Two of these parts form the fork at the top of a hanging leg. The leg is a tube, 120 mm wide and 80 mm through, that starts 130 mm below a 30 mm hinge pin. The fork straddles a bearing on the pin, with 80 mm between its inner faces. A floor sheet lies 40 mm above the pin's axis while the leg swings up to 40° from square. A 60 mm square cross tie is welded on, centred 190 mm below the pin. At each dip the pin loads the fork with 9 kN across the leg and 6 kN along it. Bath chemicals wet everything. Annual quantity: 96.

The floor sheet decides the top. The nose is an arc of 36 mm radius about the pin, so it turns under the sheet with 4 mm to spare. The flanks fall away at 60°, so they stay below the nose through the whole 40° swing.

Below, the plate widens to 190 mm between 95 and 240 mm from the pin, and the cross tie lands there. It then narrows to the tube's 120 mm and runs down to 470 mm, which gives a 340 mm lap for the weld.

The material is 10 mm stainless 316, laser-cut. Each plate takes half of the 10.8 kN resultant, so the pin bears with 5,400 / (30 × 10) = 18 MPa. At the tube's end the cross load bends the 190 mm width to 10 MPa. The 30 mm bore is drilled in line through both plates after welding, because the heat would otherwise leave them out of line.

CAD program (build123d, mm):

```python
"""Knuckle cheek."""

from collections import namedtuple
from math import cos, radians, sin
from build123d import *

Section = namedtuple("Section", "w h wall")
Round = namedtuple("Round", "d l")
Pin = namedtuple("Pin", "head d grip thread tail socket")  # socket: the hexagon key that holds it while its nut is turned
Z = Vector(0, 0, 1)
LEG = Section(120, 80, 5)
CHEEK_T = 10
KNUCKLE_R = 36
KNUCKLE_W = 190
KNUCKLE_L = 240
TONGUE_L = 470
FORK_W = LEG.h + 2 * CHEEK_T
KNUCKLE_PIN = Pin(Round(44, 6), 30, FORK_W - 0.2, 20, 35, 14)

toe = (KNUCKLE_R * cos(radians(30)), KNUCKLE_R * sin(radians(30)))
side = [toe, (KNUCKLE_W / 2, -KNUCKLE_W / 2), (KNUCKLE_W / 2, -KNUCKLE_L), (LEG.w / 2, -KNUCKLE_L - 20), (LEG.w / 2, -TONGUE_L)]
with BuildPart() as part:
    with BuildSketch():
        with BuildLine():
            Polyline(*side, *[(-x, y) for x, y in reversed(side)])
            ThreePointArc((-toe[0], toe[1]), (0, KNUCKLE_R), toe)
        make_face()
        Circle(KNUCKLE_PIN.d / 2, mode=Mode.SUBTRACT)
    extrude(amount=CHEEK_T, dir=Z)

result = part.part
```
